The tower's mains inlet is screwed through the wall of a thin plastic cord bin. I need a part that backs the wall there and ties it to the aluminium drive plate.

Datum: the plate's top face is z = 0, a post's axis is x = 0, y = 0, and the bin lies toward +x.

- Plate: ends at x = 35; M4 threads at x = 27, y = ±36.
- Post flange: 60 mm across, 8 high, centred on the datum. Clear it.
- Bin wall: outer face at x = 76.7 at the inlet's axis, z = 27. Its top leans 3 degrees toward the post. Formed wall, so allow about 1 mm either way.
- Inlet: body 47 × 28 mm, long side along y, passing through; two M3 screws 58 apart, driven from inside the bin.
- Room: y = ±48, and up to z = 50.

Plugging in pushes with 50 N toward the post; prove it at 100 N. Dry, indoors. 300 a year.

The inlet must not give when a plug is pushed in, and the wall behind it is thin. One L of 2.5 mm steel does the job: laser cut, bent once, zinc plated. The bend turns 93 degrees, so the web lies flat on the leaning wall.

The foot laps the plate from x = 19. A fork 52 wide and 14 deep lets it pass the post's flange with 3 mm to spare at the root. The two M4 holes are slots with 3 mm of travel, which take up the wall's spread in thickness.

The web is 92 wide and has a 47.5 × 28.5 window for the inlet. Holes of 4.2 beside it take pressed-in M3 nuts, so nobody has to hold a nut behind the bin.

At 100 N the moment is 100 × 26 mm = 2.6 N m. The foot is weakest at the slots, with 31 mm of net width: 2,600 / 32.3 = 80 MPa, well under the steel's 235.

The model, in CadQuery:

```python
"""Inlet bracket. Heights count from the ground: the plate's top face, the brief's z = 0, lies at z = 135. x and y are the brief's."""

import math
import cadquery as cq

DRAFT = 3  # degrees that the bin's wall leans, as its plastic sheet shrinks on to a raised tool
STEEL_T, BEND_R = 2.5, 2.5
BIN_X = (78, 241)
BIN_TOP = 187
INLET_Z, INLET_CUTOUT, INLET_HOLES = 162, (47.5, 28.5, 2), 58  # IEC 60320 C14 module
INLET_BRACKET_W, INLET_BRACKET_TOP, INLET_BRACKET_HEEL, INLET_BRACKET_FORK = 92, 184, 19, (14, 52, 4)
INLET_BRACKET_SCREWS, INLET_BRACKET_PLAY = [(27, -36), (27, 36)], 3
INLET_WALL_T = 2.6  # the formed wall is thicker there than the bin's mean; the bracket's slots take up the rest
PLATE_Z = 135
CLEAR = {3: 3.4, 4: 4.5, 5: 5.5, 6: 6.6, 8: 9}  # ISO 273 holes
CLINCH = {3: 4.2, 4: 5.4, 6: 8.7}  # holes for self-clinching parts
LEAN = math.tan(math.radians(DRAFT))
COS, SIN = math.cos(math.radians(DRAFT)), math.sin(math.radians(DRAFT))

INLET_SCREWS = [(way * INLET_HOLES / 2, 0) for way in (-1, 1)]
WEB_INSET = INLET_WALL_T + STEEL_T / 2
WEB_X = BIN_X[0] + (BIN_TOP - INLET_Z) * LEAN - WEB_INSET * COS
WEB_Z = INLET_Z - WEB_INSET * SIN
INLET_WEB = cq.Plane(origin=(WEB_X, 0, WEB_Z), xDir=(0, 1, 0), normal=(COS, 0, SIN))  # in the middle of the bracket's web, on the inlet's axis


def web_x(z):
    """Where the middle of the web lies at height z."""
    return WEB_X + (WEB_Z - z) * LEAN


def inlet_bracket_cuts():
    """What is cut from the web, about the inlet's axis, and from the foot, which forks round the front post."""
    width, height, r = INLET_CUTOUT
    web = (
        cq.Workplane(INLET_WEB)
        .placeSketch(cq.Sketch().rect(width, height).vertices().fillet(r))
        .extrude(STEEL_T, both=True)
    )
    clinch_holes = (
        cq.Workplane(INLET_WEB)
        .pushPoints(INLET_SCREWS)
        .circle(CLINCH[3] / 2)
        .extrude(STEEL_T, both=True)
    )
    depth, width, r = INLET_BRACKET_FORK
    fork = (
        cq.Workplane("XY", origin=(INLET_BRACKET_HEEL, 0, PLATE_Z))
        .placeSketch(cq.Sketch().rect(2 * depth, width).vertices().fillet(r))
        .extrude(STEEL_T)
    )
    slots = (
        cq.Workplane("XY", origin=(0, 0, PLATE_Z))
        .pushPoints(INLET_BRACKET_SCREWS)
        .slot2D(INLET_BRACKET_PLAY + CLEAR[4], CLEAR[4])
        .extrude(STEEL_T)
    )
    return web, clinch_holes, fork, slots


# The section with sharp corners, then the bend's two radii
half = STEEL_T / 2
foot_top = PLATE_Z + STEEL_T
outer = (web_x(PLATE_Z) + half / COS, PLATE_Z)
inner = (web_x(foot_top) - half / COS, foot_top)
top_x = web_x(INLET_BRACKET_TOP)

bracket = (
    cq.Workplane("XZ")
    .polyline([
        (INLET_BRACKET_HEEL, PLATE_Z),
        outer,
        (top_x + half * COS, INLET_BRACKET_TOP + half * SIN),
        (top_x - half * COS, INLET_BRACKET_TOP - half * SIN),
        inner,
        (INLET_BRACKET_HEEL, foot_top),
    ])
    .close()
    .extrude(INLET_BRACKET_W / 2, both=True)
    .edges("|Y").edges(cq.selectors.NearestToPointSelector((inner[0], 0, inner[1])))
    .fillet(BEND_R)
    .edges("|Y").edges(cq.selectors.NearestToPointSelector((outer[0], 0, outer[1])))
    .fillet(BEND_R + STEEL_T)
)
for tool in inlet_bracket_cuts():
    bracket = bracket.cut(tool)

result = bracket
```
